An action camera of up to 120 g rides on the sloping top plate of a racing quadcopter, held by the owner's strap. This pad, stuck to the plate, stops it sliding and buzzing. Datum: the plate's centreline, seen from above, x towards the craft's left, s rearward, in mm.

Plate openings to keep free:
- windows, corners 1.6, as (x, s) width × length: (6, −17.4) 11.2 × 6.2; (7.4, 0.8) 8.8 × 10.5; (−8.4, 2.9) 4.7 × 6.8; (7.4, 16.3) 8.8 × 6
- a cross slot at (0, −8.3), 18 × 2.8
- lengthwise slots 2.2 wide: (±17.2, 5.8) 17.5 long; (±12, 9.8) 4.5 long.

The plate's waist is 40.6 wide; its front edge is at s = −28 in the middle. Screw heads of 6.4 sit at (±18.25, −21) and of 5.7 at (±18.25, 28.3). Aerials start at s = 30. Outdoor use, 1,000 a year.

The pad has to grip and damp without hiding the plate's openings. Foam sheet 2 mm thick does both. I cut it by laser, which follows nine small openings without tooling.

The openings repeat those in the plate exactly, so straps and leads can still pass. The body is 40 mm wide, 0.3 mm inside the plate's waist on each side. That leaves strips of only 1.7 mm outside the long side slots, so the pad should be laid down on its backing and not pulled.

In front it starts level with the plate's middle edge and spreads into two ears. Behind each ear a rounded notch passes the front screw head with about 0.5 mm to spare, so the top comes off without peeling the pad. At the rear it stops at s = 22.5, clear of the other two screws and the aerials.

CAD program (OpenSCAD, mm):

```openscad
// Deck pad.

$fn = 96;

pad_t = 2;
deck_pad_edge = [[7, -28, 3], [9, -28.8, 3], [19, -28.8, 1.5], [12, -21, 5], [20, -15, 3], [20, 19.5, 2], [14, 22.5, 4]];  // x, y, radius
roof_windows = [[6, -17.4, 11.2, 6.2], [7.4, 0.8, 8.8, 10.5], [-8.4, 2.9, 4.7, 6.8], [7.4, 16.3, 8.8, 6]];  // x, s, width, length
window_r = 1.6;
roof_slots = [[0, -8.3, 18, 2.8, 0], [17.2, 5.8, 17.5, 2.2, 90], [-17.2, 5.8, 17.5, 2.2, 90], [12, 9.8, 4.5, 2.2, 90], [-12, 9.8, 4.5, 2.2, 90]];  // x, s, length, width, angle

function unit(v) = v / norm(v);

// The arc that rounds corner p = [x, y, radius] between points a and b.
function corner_arc(a, p, b) =
    let (
        tip = [p[0], p[1]],
        r = p[2],
        u = unit([a[0], a[1]] - tip),
        v = unit([b[0], b[1]] - tip),
        half = acos(u * v) / 2,
        centre = tip + unit(u + v) * r / sin(half),
        side = sign(v[0] * u[1] - v[1] * u[0]),  // 1 for a left turn, -1 for a right turn
        start = atan2(-u[1], -u[0]) - 90 * side,
        sweep = side * (180 - 2 * half),
        steps = max(2, ceil($fn * abs(sweep) / 360))
    )
    [for (k = [0:steps]) centre + r * [cos(start + sweep * k / steps), sin(start + sweep * k / steps)]];

// A face through corners [x, y, radius].
module outline(corners) {
    n = len(corners);
    polygon([
        for (i = [0:n - 1])
            each corner_arc(corners[(i + n - 1) % n], corners[i], corners[(i + 1) % n])
    ]);
}

function both_sides(corners) = concat(
    corners,
    [for (i = [len(corners) - 1:-1:0]) [-corners[i][0], corners[i][1], corners[i][2]]]
);

module rounded_rectangle(width, length, r) {
    offset(r = r)
        square([width - 2 * r, length - 2 * r], center = true);
}

module slot(length, width) {
    hull()
        for (x = [-1, 1])
            translate([x * (length - width) / 2, 0])
                circle(d = width);
}

// The windows and slots that top plate and deck pad share.
module roof_openings() {
    for (w = roof_windows)
        translate([w[0], w[1]])
            rounded_rectangle(w[2], w[3], window_r);
    for (s = roof_slots)
        translate([s[0], s[1]])
            rotate(s[4])
                slot(s[2], s[3]);
}

linear_extrude(height = pad_t)
    difference() {
        outline(both_sides(deck_pad_edge));
        roof_openings();
    }
```
